When a folding robot closes up, its struts knock against each other. Circuit boards sit round the middle of each strut, and this part keeps the knocks off them.

Datum: the strut's axis and middle, with one rack corner at 0°.

- It slides lengthwise over a five-sided rack, 102 mm long, with corners 16.1 mm from the axis.
- On each flat, valves 16.3 mm wide stand up to 22 mm from the axis. Boards 22.2 mm wide lie on them, with sockets up to 27.5 mm.
- At 0° the rack has a round groove, 10 mm in diameter and centred 16 mm out, from 36 mm to the open end.
- A 2.9 mm screw with a 5.5 mm head holds rack and guard to the strut. It is 44 mm from the middle, its head seated 13 mm from the axis.
- Another strut may lean on it with 23 N.
- Leads must pass through.
- Thirty a year.

A closed shell would bar the leads, so this is a cage. Five fins stand over the rack's corners, the only places free of valves and boards. Each has an outer bar, 4 mm thick and 4.5 mm deep, that reaches 37 mm from the axis and runs 108 mm, past both ends of the rack. Posts carry the bar at most 19 mm apart. With 23 N pressing straight in midway, the bending stress is 23 × 19 / 4 / 13.5 mm³ = 8 MPa, which PA12 bears easily.

Two five-sided hoops, 12 mm wide and centred 33.5 mm either side of the middle, tie the fins together. Their inner flats lie 27.9 mm from the axis, clear of the boards. Only the hoops hold the bars sideways, so a knock from the side, or on a hoop's flat, needs a test. These knocks set the sizes. By the same sum, 23 N midway along the flat of a hoop only 3 mm wide would give 23 × 42 / 4 / 2 mm³ = 121 MPa, and from the side, midway between two such hoops, a bar 2 mm thick would bear 23 × 76 / 4 / 3 mm³ = 146 MPa. PA12 breaks at about 48 MPa, and stiff ends would at best halve these figures. At 12 mm, a hoop bears 23 × 42 / 4 / 8 mm³ = 30 MPa. The wide hoops leave 55 mm of bar free between them and 14.5 mm at each end, so a bar 4 mm thick bears 23 × 55 / 4 / 12 mm³ = 26 MPa midway, and 23 × 14.5 / 12 mm³ = 28 MPa from a knock on its end.

A knock from the side also turns the cage about the strut, and only the two posts between key and bar resist that. Each is 3 mm wide and 6 mm thick. If they took the whole turning moment in bending, they would bear 23 × 37 / 36 mm³ = 24 MPa; at 4 mm thick it would be 53 MPa. They clear the boards by 0.95 mm. The other posts stay 2 mm thick, to clear the valves. All these figures are for the test to confirm.

At 0° a key, 7 mm wide, sits in the rack's groove and stops the cage turning. The rack's screw clamps it, through a 5.9 mm hole in the outer bar that lets the head and driver in.

Fins, hoops and key would take a complicated mould. Powder printing makes them in one piece, with no supports to cut away.

The part in CadQuery (millimetres):

```python
"""Guard. Five fins that stand on the rack's corners, and two hoops. The rack's screw goes through its key."""

import math
import cadquery as cq

PLAY, LEAD = 0.2, 0.5  # a side on printed fits; margin in the key's outline
RACK_SCREW = (2.9, 13, 5.5, 2.4)
SEATS = [((14, 11, -13), (-1, 5, 12)), ((-5, 17, -21), (-1, 1, 1)), ((-15, 0, -25), (-2, 0, 1)), ((-5, -17, -21), (-1, -1, 1)), ((14, -11, -13), (-1, -5, 12))]
RACK_FLAT = 13
SCALLOP_D, SCALLOP_R, SCALLOP_X = 10, 16, 36
RACK_SCREW_Z, RACK_SCREW_SEAT = 44, 13
GUARD_R, GUARD_HALF, FIN_T, FIN_BAR, FIN_POSTS, POST_W, HOOP_Z, HOOP_T = 37, 54, 2, 4.5, (0, 19, 38, 50), 3, 33.5, 2  # the other struts meet it before the boards
BAR_T, KEY_POST_T, HOOP_W = 4, 6, 12  # for knocks from the side and on a hoop's flat; the other posts stay thin, to clear the valves


def radial(z, radius):
    """Seat of a screw that goes into the strut's wall."""
    return cq.Workplane("YZ", origin=(radius, 0, z))


corner = RACK_FLAT / math.cos(math.pi / len(SEATS)) + PLAY
posts = (
    cq.Workplane("XY")
    .pushPoints([(corner, 0, z) for z in sorted({way * z for z in FIN_POSTS for way in (-1, 1)})])
    .box(GUARD_R - corner, FIN_T, POST_W, centered=(False, True, True))
)
fin = (  # the bars are thicker than their posts
    cq.Workplane("XY", origin=(GUARD_R - FIN_BAR, 0, 0))
    .box(FIN_BAR, BAR_T, 2 * GUARD_HALF, centered=(False, True, True))
    .union(posts)
)
key_posts = (  # the key's two posts keep the cage from turning
    cq.Workplane("XY")
    .pushPoints([(corner, 0, z) for z in FIN_POSTS if z > SCALLOP_X])
    .box(GUARD_R - corner, KEY_POST_T, POST_W, centered=(False, True, True))
)
hoop = (
    cq.Workplane("XY")
    .polygon(len(SEATS), 2 * GUARD_R)
    .polygon(len(SEATS), 2 * (GUARD_R - HOOP_T / math.cos(math.pi / len(SEATS))))
    .extrude(HOOP_W / 2, both=True)
)
key_height = FIN_POSTS[-1] + POST_W / 2 - SCALLOP_X
key = (
    cq.Workplane("XY", origin=(SCALLOP_R, 0, SCALLOP_X))
    .circle(SCALLOP_D / 2)
    .extrude(key_height)
    .intersect(
        cq.Workplane("XY", origin=(0, 0, SCALLOP_X))
        .rect(2 * (corner + LEAD), SCALLOP_D - 2 * LEAD - 2)
        .extrude(key_height)
    )
)
boss = radial(RACK_SCREW_Z, GUARD_R).circle(RACK_SCREW[2] / 2 + HOOP_T).extrude(-FIN_BAR)

guard = hoop.translate((0, 0, HOOP_Z)).union(hoop.translate((0, 0, -HOOP_Z)))
for i in range(len(SEATS)):
    guard = guard.union(fin.rotate((0, 0, 0), (0, 0, 1), i * 360 / len(SEATS)))
guard = (
    guard.union(key_posts)
    .union(key)
    .union(boss)
    .copyWorkplane(radial(RACK_SCREW_Z, GUARD_R))
    .pushPoints([(0, 0)])
    .cboreHole(RACK_SCREW[0] + 2 * PLAY, RACK_SCREW[2] + 2 * PLAY, GUARD_R - RACK_SCREW_SEAT, GUARD_R)
)

result = guard
```
